This is the lower half of a locking knee joint in a leg brace. Datum: the knee axis, seen from outside, angles anticlockwise from rearward. In bending, the part turns anticlockwise in the upper housing.

- A bush, 12 mm outside and 8 mm long, is pressed in. The gap between the washers is 10.1 mm.
- The housing's pawl has six radial tooth faces, 5° apart from 45.8° to 70.8°, tips at radius 15. It must block bending at 0, 5, 10 and 15°, let the knee straighten, and ride clear beyond that.
- A fixed block fills 180° to 209° from radius 13 outward. It must stop the knee 1° past straight and at 110° of bend. Above it the housing leaves radius 16.2; from 209° round to 55° it leaves 19.7, and an opening for the tab.
- A steel bar, 15 × 6 mm, hangs 4 mm forward, its end 10 mm below the axis, flush with the part's side toward the leg, held by M4 countersunk screws from outside at 33 and 44 mm. Room there: 22.2 mm wide, to 50.6 mm down.

The lock holds 140 N m. Splashes; 150 a year.

Six teeth must share 140 / 0.01525 = 9.2 kN. They overlap the pawl by 0.5 mm over a width of 10 mm, so the faces see 9,200 / 30 = 306 MPa. That calls for 420 stainless, milled, hardened and ground.

Nine faces, from 70° down to 30°, give four places for a six-toothed pawl, with 0.8° of play. Each face is radial and blocks; its back slopes at 43°, so the pawl clicks over as the knee straightens. One stroke of a form broach cuts all the teeth, so that they bear together. Past the last tooth a plain rim of radius 15.9 holds the pawl's tips clear.

From 70° to 210° the outline drops to radius 12.5 and passes the block. The step under the first tooth ends bending at 110°; a shoulder of radius 19 at 210° ends straightening.

The tab is 21 mm wide and leaves 3 mm walls beside the bar's seat. These walls take the moment; the screws only hold the bar in.

The model, in OpenSCAD:

```openscad
// Knee head.

$fn = 96;
eps = 0.01;

CLEAR = 4.5;
SINK = 9;
EDGE = 0.3;  // lead-in and broken edges
BAR_W = 15;
BAR_T = 6;
BAR_HOLES = [7, 18];
SEAT_PLAY = 0.04;
SEAT_L = 24;
SEAT_R = 3.1;
SEAT_ROOT_R = 0.5;
SEAT_END_PLAY = 0.6;
LUG_T = 10;
SOCKET_W = 21;  // the tab's width
SOCKET_R = 1;   // the radius of its corners
BAR_INSET = 16;  // the bar reaches so much deeper into its seat
BUSH_D = 12;
TAB_X = -4;
TAB_END = 50;
TAB_FIELD = [14, 0, 30, 3.1];  // the sunk field round the tab's screws: width, from, to, corner
TAB_FIELD_DEPTH = 0.4;
HEAD_T = 10;
TOOL_R = 2.1;
HEAD_R = 15.5;
RIM_R = 15.9;
BASE_R = 12.5;
STOP_ANGLE = 210;
STOP_R = 19;
STOP_ROOT_R = 0.5;
TAB_ROOT_R = 3.1;
CATCHES = 4;
PAWL_TEETH = 6;
FIRST_TOOTH = 70;
TOOTH_PITCH = 5;
TOOTH_BACK = 43;
ROOT_U = 14.4;
TOOTH_R = 0.25;

LAST = CATCHES + PAWL_TEETH - 2;
TEETH = [for (k = [0:LAST]) FIRST_TOOTH - k * TOOTH_PITCH];  // the angles of the head's faces

function polar(r, angle) = r * [cos(angle), sin(angle)];

module head_seat() {
    translate([TAB_X, SEAT_L - TAB_END]) rotate(180) children();
}

module sector(radius, start, end) {
    n = ceil($fn * (end - start) / 360);
    polygon(concat([[0, 0]],
        [for (i = [0:n]) polar(radius, start + (end - start) * i / n)]));
}

module patch(x0, x1, y0, y1, radius) {
    offset(r = radius)
        translate([x0 + radius, y0 + radius])
            square([x1 - x0 - 2 * radius, y1 - y0 - 2 * radius]);
}

// Rounds the inner corners of an outline.
module round_roots(radius) {
    offset(r = -radius) offset(delta = radius) children();
}

// A hole from z = 0 up, with a lead-in at both ends.
module bore(diameter, length, lead = EDGE) {
    r = diameter / 2;
    rotate_extrude()
        polygon([
            [0, -eps], [r + lead, -eps], [r + lead, 0], [r, lead],
            [r, length - lead], [r + lead, length],
            [r + lead, length + eps], [0, length + eps]
        ]);
}

// The hole for a countersunk screw, down from z = 0.
module sunk_hole(depth) {
    r = CLEAR / 2;
    top = SINK / 2;
    rotate_extrude()
        polygon([
            [0, eps], [top, eps], [top, 0], [r, r - top],
            [r, -depth], [0, -depth]
        ]);
}

// A corner of the bar's seat, rounded at its top edge.
module seat_post() {
    rotate_extrude()
        hull() {
            translate([0, -eps]) square([SEAT_R, BAR_T - SEAT_ROOT_R + eps]);
            translate([0, -eps]) square([SEAT_R - SEAT_ROOT_R, BAR_T + eps]);
            translate([SEAT_R - SEAT_ROOT_R, BAR_T - SEAT_ROOT_R])
                circle(SEAT_ROOT_R, $fn = 32);
        }
}

// A seat of the lock, in its own frame, with round roots.
module bar_seat() {
    half = (BAR_W + SEAT_PLAY) / 2;
    hull()
        for (x = [-half + SEAT_R, half - SEAT_R],
             y = [-BAR_INSET - SEAT_END_PLAY + SEAT_R, SEAT_L + SEAT_R])
            translate([x, y, 0]) seat_post();
}

// Along u from the knee's axis: the face that blocks lies on v = 0, the back slopes up to the next tooth.
module tooth_gap() {
    root = [ROOT_U, 0];
    beyond = root + polar(2 * (HEAD_R - ROOT_U), TOOTH_BACK);
    offset(r = TOOTH_R) offset(delta = -TOOTH_R)
        polygon([root, [HEAD_R + 1, 0], [HEAD_R + 1, beyond[1]], beyond]);
}

// The knee head's outline, before its teeth are cut.
module head_blank() {
    left = TAB_X - SOCKET_W / 2;
    right = TAB_X + SOCKET_W / 2;
    difference() {
        union() {
            round_roots(STOP_ROOT_R) {
                circle(BASE_R);
                sector(HEAD_R, -90, TEETH[0]);
            }
            round_roots(TAB_ROOT_R) {
                sector(RIM_R, -90, TEETH[LAST]);  // holds all the pawl's teeth clear
                sector(STOP_R, STOP_ANGLE, 270);  // begins with the extension stop
                patch(left, right, -TAB_END, -SOCKET_W / 2, SOCKET_R);
            }
        }
        rotate(STOP_ANGLE)
            translate([BASE_R - STOP_ROOT_R, -TOOL_R])
                circle(TOOL_R);  // relief at the stop's root
    }
}

module head_section() {
    difference() {
        head_blank();
        for (k = [1:LAST]) rotate(TEETH[k]) tooth_gap();
    }
}

module tab_field() {
    width = TAB_FIELD[0];
    patch(-width / 2, width / 2, TAB_FIELD[1], TAB_FIELD[2], TAB_FIELD[3]);
}

module knee_head() {
    difference() {
        linear_extrude(HEAD_T) head_section();
        head_seat() {
            bar_seat();
            translate([0, 0, HEAD_T - TAB_FIELD_DEPTH])
                linear_extrude(TAB_FIELD_DEPTH + eps) tab_field();
            for (y = BAR_HOLES)
                translate([0, y, LUG_T - TAB_FIELD_DEPTH]) sunk_hole(LUG_T);
        }
        bore(BUSH_D, HEAD_T);
    }
}

knee_head();
```
